Two of these hold the hoop at each end of the robot. The hoop takes bumps, and people lift the machine by it.

Measure from the axle beam's upright face. The rail starts there, with its top level with the beam's top, and is welded on. It runs level to the hoop's upright leg, a 30 mm square tube whose near face is 249 mm away, and is welded to that too. The hull's floor lies directly on the rail's top at the beam end. An M6 thread faces down from it, 52 mm from the beam, on the rail's centre line; the screw can only come from below.

Lifting puts 150 N on the rail at the leg's middle, 264 mm from the beam. Setting the machine down hard reverses that. Expect mud and stones. 80 a year.

A straight member between two welded faces is best sawn from stock tube. I take 30 x 30 x 1.5 mm in 6063-T6 aluminium, as wide as the hoop's leg, so the weld can run all round. At the beam, the bead on top is ground flush after welding, because the hull's floor lies on it. Both ends are square and the length is 249 mm.

The screw has to clamp the top wall alone, because pulling on both walls would crush the tube. So the top wall has a 6.6 mm hole and the bottom wall a 12 mm one, through which the screw and its key pass. Both are drilled in a jig.

At that screw, where the holes weaken the rail, the lift bends it with at most 150 N x 212 mm = 31,800 N mm. With both holes taken off, the section modulus is about 1100 mm³, which gives 29 MPa. The same load downward pulls 150 x 264 / 52 = 760 N on the screw, which is little for an M6.

CAD program (FreeCAD, mm):

```python
"""Hoop rail."""

import FreeCAD as App
import Part
from FreeCAD import Vector

CLEAR = {2: 2.4, 3: 3.4, 4: 4.5, 5: 5.5, 6: 6.6, 8: 9}
DRIVER_HOLE = 12
WHEEL_X = 630
AXLE_BEAM = (80, 100, 2)  # along x, high, wall
HOOP_TUBE, HOOP_WALL, HOOP_X = 30, 1.5, 934
RAIL_START_X, RAIL_SCREW_X = WHEEL_X + AXLE_BEAM[0] / 2, 722


def holes(shape, places, d, depth):
    for place in places:
        shape = shape.cut(Part.makeCylinder(d / 2, depth, place))
    return shape


def box_tube(width, height, wall, length):
    """Box section along x from 0, its width along y."""
    outer = Part.makeBox(length, width, height, Vector(0, -width / 2, -height / 2))
    inner = Part.makeBox(
        length + 2 * width,
        width - 2 * wall,
        height - 2 * wall,
        Vector(-width, wall - width / 2, wall - height / 2),
    )
    return outer.cut(inner)


HOOP_LENGTHS = {"rail": HOOP_X - HOOP_TUBE / 2 - RAIL_START_X}
RAIL_HOLES = [Vector(RAIL_SCREW_X - RAIL_START_X, 0, -HOOP_TUBE / 2)]

rail = box_tube(HOOP_TUBE, HOOP_TUBE, HOOP_WALL, HOOP_LENGTHS["rail"])
rail = holes(rail, RAIL_HOLES, CLEAR[6], HOOP_TUBE)
rail = holes(rail, RAIL_HOLES, DRIVER_HOLE, HOOP_WALL)

result = rail
Part.show(result)
```
